A worn walking frame has a waist band 50 mm high, and this part closes it at the back and carries the equipment box. Measured from its middle, a hinge leaf lies against the wearer's side of each end, with M6 threads 95 mm out and 14 mm above and below centre; fitters use these screws to reset the band's width with the box in place. The box is 176 mm wide, weighs about 1.6 kg and sits on the outer face, with M5 inserts at 28 mm each side and 14 mm above and below. A foam back pad, 64 × 48 mm, is glued over that same area on the inner face. A strut that lands at a rear corner can bend the part in its upright plane with about 140 N m. We need 40 a year.

This is a flat link between two hinges, so I laser cut it from 4 mm 7075-T6, 220 × 50 mm, then tumble and paint it. The leaf screws pass through 6.6 mm holes. Their button heads, 10.5 mm across, start 89.75 mm from the middle, and the box ends at 88, so a key reaches them with the box on.

The four box screws enter from the wearer's side, where the pad has to lie flat. Their holes are drilled and countersunk in a jig; the sink is 2.85 mm deep, which the 4 mm plate can hold.

Between the two groups of holes a slot of 46 × 14 mm on each side saves weight. It lies at mid-height, where it costs little strength. The weakest section is at the countersunk holes, where about 1,190 mm³ is left and 140 N m gives about 118 MPa.

The part in CadQuery (millimetres):

```python
"""Back plate."""

import cadquery as cq

CLEAR = {3: 3.4, 4: 4.5, 5: 5.5, 6: 6.6, 8: 9}
CSK = {3: 6.72, 4: 8.96, 5: 11.2, 6: 13.44, 8: 17.92}  # heads to ISO 10642
BAND_H = 50
PLATE_W = 220
PLATE_HOLES = (146, 28)
PLATE_T = 4
LEAF_SLOT = 14
WIDTH_STEP = 11
BACK_HOLES, BACK_SLOT = (PLATE_HOLES[0] + 4 * WIDTH_STEP, PLATE_HOLES[1]), (40, 86)  # the back plate's screws lie beside the box, where a key reaches them
BOX_HOLES = (56, 28)


def cross_plate(screws):
    return (
        cq.Workplane("XY")
        .box(PLATE_W, BAND_H, PLATE_T, centered=(True, True, False))
        .edges("|Z")
        .fillet(2)
        .faces(">Z")
        .workplane(origin=(0, 0, 0))
        .rarray(*screws, 2, 2)
        .hole(CLEAR[6])
    )


result = (
    cross_plate(BACK_HOLES)
    .faces("<Z")
    .workplane(origin=(0, 0, 0))
    .rarray(*BOX_HOLES, 2, 2)
    .cskHole(CLEAR[5], CSK[5], 90)
    .faces(">Z")
    .workplane(origin=(0, 0, 0))
    .rarray(sum(BACK_SLOT), 1, 2, 1)
    .slot2D(BACK_SLOT[1] - BACK_SLOT[0], LEAF_SLOT)
    .cutThruAll()
)
```
